This is the backbone of one handle of a folding plier tool, and it also has to hold the pocket tools inside it open or shut. Datum: the front post, x to the rear post, y to the side where the tools come out.

- Posts 4.9 across at (0, 0) and (86, 0); pins 2.5 across at (16.5, 1.8) and (75.5, -5.1).
- Tools and washers on the rear post: a stack 12 wide. Their bases have a radius of 7.9 and flats at 7.4. Open, a shoulder on each needs an end stop 3.8 past the post, measured along the flat.
- The folded plier head enters through the back as far as x = 65, 6.5 thick, 2.6 at its tip.
- The other handle's back lies at y = -10.4.

The hand presses the back with 300 N at x = 63; the front post and pin take it. A thumbnail must lift a tool with 15 N or less. Salt water. 50,000 a year, at low cost.

One piece of 1 mm 420 strip can be both channel and spring, which saves a separate spring and its fixing. It comes from a progressive die and is hardened to spring temper. But 420 pits in salt water, and a pit at the leaf's root can start a crack, so bare strip misses that need. I have it passivated after hardening, and the instructions must tell the user to rinse, dry and oil the tool after use at sea. That slows pitting but doesn't rule it out, so the leaf's root remains a weak spot.

The channel is 12 wide inside, with its back at y = -10. The web starts at x = 18, leaving the front open for the plier head. Its slot is 7 wide to x = 50, then narrows with the nose. Near the front pin the walls stand alone, about 13 deep, and see 300 × 46.5/(2 × 12.8²/6) = 255 MPa, or about 295 with the pin's 2.6 holes taken out, which the hardened strip bears easily.

From x = 70 the web is a free leaf, 11.4 wide, that presses on the tools' bases and ends 3.8 past the post's foot to meet their shoulders. It is drawn free. Bent only as far as it lies on the cams, it would not press at all, and would miss the flats by 0.5. So the die bends it further in: when free it stands 0.8 inside the flats, 1.3 from its place on the cams at the post's foot. I necked it to 7 at the root, with 2 mm radii running out of the bends. At an estimated 50 N on the cams the neck sees 710 MPa, and more at the radii. That holds only if the web gives at the root. Held rigid there, the leaf would take about 90 N to bend by 1.3, and the neck would see 90 × 16.6/(7 × 1²/6) = 1280 MPa, close to the yield of hardened 420. So the force must be measured on the first parts, and the leaf must be cycled before release, wet with salt water. If it takes a set, the die must bend it in less. Shallow ribs across the back give grip, and stop short of the neck.

The part in CadQuery (millimetres):

```python
"""Upper frame, of 420 strip, hardened to spring temper and then passivated. The leaf is drawn free."""

import math
import cadquery as cq

BORE_D = 5
PIVOTS, INSIDE, SHEET, BEND_R = 86, 12, 1, 1.5
WEB_FROM, WEB_TO, RELIEF = 18, 68, 3
JAW_SLOT = [(WEB_FROM, 3.5), (50, 3.5, 20), (66, 1.6, 1.4)]  # x, half width
LEAF_W, LEAF_PAST = 11.4, 3.8
LEAF_PRELOAD = 0.8  # a free leaf stands this far inside the flats of the bases
LEAF_ROOT, LEAF_NECK, ROOT_R = 70, 7, 2  # the leaf is necked, and bears no rib, where it leaves the bends
RIB_FROM, RIB_PITCH, RIB_DEPTH, RIB_R, WEB_RIBS, LEAF_RIBS = 52.9, 1.35, 0.12, 0.5, 11, 14
PIN_HOLE_D = 2.6
PIN_AT = (16.5, 1.8)  # the front pin ends the plier head's fold
REST_ARM, REST_RISE = 10.5, 2.4  # the shut implements land on the rear pin, this far ahead of their post and above the bend
WEB, CAM, CAM_LIFT = 10, 7.9, 0.5  # the cams stand this far above the flats
EDGE = [(-4.6, -8.8, 4), (-8.6, -3, 2), (-3.7, 5.5, 2), (5.5, 7, 4), (10, 6, 8), (52.5, 8.3, 2), (66, 0, 20),
        (80, 8.7, 4), (89, 8.5, 2), (94.4, -3, 2), (90.7, -9.8, 3)]


def mirrored(half):
    return [*half, *[(c[0], -c[1], *c[2:]) for c in reversed(half)]]


def outline(plane, corners):
    """A wire of lines and tangent arcs through corners."""
    points = [cq.Vector(*c[:2]) for c in corners]
    wire, last = plane, None
    for k, corner in enumerate(corners):
        point = start = end = points[k]
        middle = None
        if len(corner) == 3:
            r = corner[2]
            into = (point - points[k - 1]).normalized()
            out = (points[(k + 1) % len(points)] - point).normalized()
            half_turn = into.getAngle(out) / 2
            reach = r * math.tan(half_turn)
            start, end = point - into * reach, point + out * reach
            middle = point + (out - into).normalized() * (r / math.cos(half_turn) - r)
        if last is None:
            wire = wire.moveTo(start.x, start.y)
        elif (start - last).Length > 1e-6:
            wire = wire.lineTo(start.x, start.y)
        if middle is not None:
            wire = wire.threePointArc((middle.x, middle.y), (end.x, end.y))
        last = end
    return wire.close()


def turned(points, angle, origin):
    c, s = math.cos(math.radians(angle)), math.sin(math.radians(angle))
    return [(origin[0] + x * c - y * s, origin[1] + x * s + y * c) for x, y in points]


def leaf_of():
    """The leaf's length from its root to the cam, and its slope when free."""
    run, rise = PIVOTS - LEAF_ROOT, WEB - SHEET
    length = math.sqrt(run**2 + rise**2 - CAM**2)
    slope = math.degrees(math.atan2(rise, run) - math.atan2(CAM, length) + (CAM_LIFT + LEAF_PRELOAD) / length)
    return length, slope


bend = SHEET + BEND_R - WEB
root = (LEAF_ROOT, SHEET - WEB)
length, slope = leaf_of()
rest_pin = (PIVOTS - REST_ARM, bend + REST_RISE)


def wall_corners():
    """A wall's outline from the front of the web round to its rear, with a relief at each end of the bend."""
    rear, skirt, notch = EDGE[-2][0] - 1.5, bend - 0.6, WEB_TO + 2 * ROOT_R
    return [(WEB_FROM, bend + 1, 0.9), (WEB_FROM - RELIEF, bend + 1, 0.9), (WEB_FROM - RELIEF, EDGE[0][1] + 0.2, 0.6), *EDGE[:-2],
            (rear, EDGE[-2][1] + 2, 2), (rear - 1.5, skirt, 1), (notch, skirt, 0.6), (notch, bend + 1, 0.9), (WEB_TO, bend + 1, 0.9)]


def leaf_corners(tip):
    """Half of the leaf in plan, from its neck to its tip."""
    return [(LEAF_ROOT + 0.7, LEAF_NECK / 2, 2), (LEAF_ROOT + 3.5, LEAF_W / 2, 2), (tip, LEAF_W / 2, 0.5)]


def channel(width, t, r):
    """The floor and both bends of a channel, in a plane across it."""
    inner, outer = width / 2, width / 2 + t
    return [(-outer, r + t), (-outer, 0, r + t), (outer, 0, r + t), (outer, r + t),
            (inner, r + t), (inner, t, r), (-inner, t, r), (-inner, r + t)]


def leaf():
    """The rear of the web, cut free and bent toward the cams."""
    inner, outer = turned([(length + LEAF_PAST, 0), (length + LEAF_PAST, -SHEET)], slope, root)
    knee = LEAF_ROOT + SHEET * math.tan(math.radians(slope / 2))
    plan = outline(
        cq.Workplane("XZ"), mirrored([(WEB_TO, LEAF_NECK / 2), *leaf_corners(outer[0] + 0.05)])
    ).extrude(WEB + 1)
    return (
        outline(cq.Workplane("XY"),
                [(WEB_TO, -WEB), (knee, -WEB, BEND_R + SHEET), outer, inner, (*root, BEND_R), (WEB_TO, root[1])])
        .extrude(INSIDE / 2, both=True)
        .intersect(plan)
    )


wall = (
    outline(cq.Workplane("XY", origin=(0, 0, INSIDE / 2)), [(WEB_TO, bend), (WEB_FROM, bend), *wall_corners()])
    .pushPoints([(0, 0), (PIVOTS, 0)]).circle(BORE_D / 2)
    .pushPoints([PIN_AT, rest_pin]).circle(PIN_HOLE_D / 2)
    .extrude(SHEET)
)

# the bends run out in a radius at the leaf's root
run_outs = (
    cq.Workplane("XZ", origin=(0, bend, 0))
    .pushPoints([(WEB_TO + ROOT_R, side * (LEAF_NECK / 2 + 2 * ROOT_R)) for side in (1, -1)])
    .slot2D(4 * ROOT_R, 2 * ROOT_R, 90)
    .extrude(SHEET + BEND_R)
)
jaw_slot = outline(cq.Workplane("XZ", origin=(0, -WEB, 0)), mirrored(JAW_SLOT)).extrude(-SHEET)
across = cq.Plane(origin=(WEB_TO + ROOT_R, -WEB, 0), xDir=(0, 0, 1), normal=(-1, 0, 0))
web = (
    outline(cq.Workplane(across), channel(INSIDE, SHEET, BEND_R))
    .extrude(WEB_TO + ROOT_R - WEB_FROM)
    .cut(run_outs)
    .cut(jaw_slot)
)

# grip ribs across web and leaf
rib_y = RIB_DEPTH - RIB_R
web_ribs = [(RIB_FROM + k * RIB_PITCH, rib_y - WEB) for k in range(WEB_RIBS)]
leaf_ribs = turned([((k + 1.5) * RIB_PITCH, rib_y - SHEET) for k in range(LEAF_RIBS)], slope, root)
ribs = (
    cq.Workplane("XY")
    .pushPoints(web_ribs + leaf_ribs)
    .circle(RIB_R)
    .extrude(LEAF_W / 2 + 0.3, both=True)
)

result = web.union(wall).union(wall.mirror("XY")).union(leaf()).cut(ribs)
```
